Design the front left arm of a racing quadcopter; it also serves rear right, so 4,000 a year. From the frame's centre, x forward and y left, the motor axis is at (57.9, 45.3).

The motor sits on top: four M2 threads on a 12 mm circle, screws from below entering at most 2.5 mm, and a 6 mm shaft clip turning underneath. It is 18 mm across and should not touch the ground first.

Two flat plates clamp the root with M3 screws at (23.2, 17.5) and (15.25, 15.25). Neighbouring arms meet it at x = 0 and y = 0. A 3.8 mm screw head at (10, 10) sits in the same layer, and the arm must slide out past it. At the front, an upright plate also stands in that layer, from x = 22.6 to 35.9 and y = 9.7 to 11.2. Thickness must repeat within 0.02 mm, as it sets the height of parts above.

A hand puts 50 N on the tip, up or down. Motor wires lie along it. Aim for 6 g.

Bending at the root decides this part. The tip reaches 17 mm past the motor axis to shield the motor, so 50 N acts 61.4 mm from the outer screw: 3,070 N mm. At that hole the 4 mm section has a modulus of about 11.6 mm³, which gives 265 MPa. Aluminium 7075-T6 yields at 500 MPa.

It is milled from plate, faced to thickness and anodised. A pocket underneath saves about 2 g. It narrows towards the root, where I estimate 330 MPa, and is 2.9 mm deep along the shank. At the motor screws it is only 2.1 mm deep, so an M2 × 4 screw enters the motor by 2.1 mm and its head stays inside.

The root forks round the board screw's head and opens towards the frame's centre, so the arm can slide out. At the front left it leaves at about 60° to the x axis, as along the shank a prong would catch the upright plate. Its two 3.3 mm prongs butt against the neighbours and set the angle. The outer edges are chamfered 0.6 mm for the wires.

The part in build123d (millimetres):

```python
"""Arm. Front left and rear right. Origin under the motor, X along the shank."""

import math
from build123d import *

ARM_T = 4
M3_HOLE, M2_HOLE = 3.2, 2.2
LEAD_IN = 0.3  # on the two clamp holes
WHEELBASE = 147  # motor diagonal; the frame is sold as the "140" size
ARM_ANGLE = 38
MOTOR_X = WHEELBASE / 2 * math.cos(math.radians(ARM_ANGLE))
MOTOR_Y = WHEELBASE / 2 * math.sin(math.radians(ARM_ANGLE))
POST_X, POST_Y = 23.2, 17.5
NUT_PITCH = 30.5
BOARD_PITCH = 20  # 20 x 20 M2 flight controller standard
WAIST_Y = 15.5
FLANK = [(5.6, WAIST_Y, 30), (11.8, 17.4, 3), (14.2, 19.8, 4)]
LUG = [(17.6, 19.9, 5), (POST_X, 21.6, 5)]
NOTCH_X = 13.3  # the floor of the notch between two arms, at the front and at the rear
ARM_W, ARM_EDGE = 7.2, 0.6
SHANK_ANGLE = math.degrees(math.atan2(MOTOR_Y - POST_Y, MOTOR_X - POST_X))
PAD = [(17, 0.9, 0.9), (10.4, 2.6, 10), (5.4, 8.6, 3.6), (0, 6.7, 5), (-5, 8.6, 3.6), (-10.6, ARM_W / 2, 10)]
MOTOR_CIRCLE = 12  # four M2 on 12 mm: the standard of 1306 and 1407 motors
MOTOR_BORE = 6.8
ROOT_SEAM = 0.1  # play between neighbouring roots
BOARD_HEAD_ROOM = 4.4  # room in the root's fork for the 3.8 head of an M2 board screw
PRONG_W = 3.3  # the fork's two prongs, which butt against the neighbours and so clock the arm
ROOT_CORNER, FORK_R, OUTER_BLEND, INNER_BLEND = 0.8, 2, 20, 8
POCKET = [(11, 0, 1.8), (5, 7.2, 2.4), (0, 5.4, 6), (-4.7, 7.2, 2.4), (-10.1, 2.4, 11), (-37, 1.9, 1.8)]
POCKET_DEPTH = 2.1  # seats for ISO 4762 M2 x 4 motor screws, which must stop short of the windings
CHANNEL, CHANNEL_DEPTH = [(8, 2, 1.8), *POCKET[-2:]], 2.9  # the pocket is deeper along the shank and between those seats


def flip_y(corners):
    """The corners that carry an outline on beyond the X axis."""
    return [(x, -y, r) for x, y, r in reversed(corners) if y]


def both_sides(half):
    return half + flip_y(half)


def on_arm(x, y):
    """A place in the frame, measured from the front left motor along and across its arm."""
    place = Vector(x - MOTOR_X, y - MOTOR_Y).rotate(Axis.Z, -SHANK_ANGLE)
    return place.X, place.Y


def shank_corner(x, side, radius):
    """The corner where an edge of the shank (1 outer, -1 inner) reaches x."""
    slope = math.radians(SHANK_ANGLE)
    return x, POST_Y + (x - POST_X) * math.tan(slope) + side * ARM_W / 2 / math.cos(slope), radius


def rounded(corners):
    with BuildSketch(mode=Mode.PRIVATE) as sketch:
        with BuildLine():
            FilletPolyline([c[:2] for c in corners], radius=[c[2] for c in corners], close=True)
        make_face()
    return sketch.sketch


seam, crotch = ROOT_SEAM / 2, (BOARD_PITCH + BOARD_HEAD_ROOM) / 2
fork = [(seam, WAIST_Y - PRONG_W, ROOT_CORNER), (NOTCH_X, crotch, FORK_R), (NOTCH_X - PRONG_W, seam, ROOT_CORNER)]
root = [shank_corner(POST_X, 1, OUTER_BLEND), LUG[0], *reversed(FLANK), (seam, WAIST_Y, ROOT_CORNER), *fork,
        (NOTCH_X, seam, ROOT_CORNER), shank_corner(NOTCH_X, -1, INNER_BLEND)]
with BuildPart() as arm:
    with BuildSketch():
        add(rounded([*[(*on_arm(x, y), r) for x, y, r in root], *flip_y(PAD), *PAD]))
    extrude(amount=ARM_T)
    chamfer(arm.edges().filter_by(Plane.XY), ARM_EDGE)
    with BuildSketch():
        add(rounded(both_sides(POCKET)))
    extrude(amount=POCKET_DEPTH, mode=Mode.SUBTRACT)
    with BuildSketch():
        add(rounded(both_sides(CHANNEL)))
    extrude(amount=CHANNEL_DEPTH, mode=Mode.SUBTRACT)
    Hole(MOTOR_BORE / 2)
    with PolarLocations(MOTOR_CIRCLE / 2, 4, start_angle=45):
        Hole(M2_HOLE / 2)
    with Locations(on_arm(POST_X, POST_Y), on_arm(NUT_PITCH / 2, NUT_PITCH / 2)):
        Hole(M3_HOLE / 2)
    chamfer(arm.edges(Select.LAST).filter_by(GeomType.CIRCLE), LEAD_IN)

result = arm.part
```
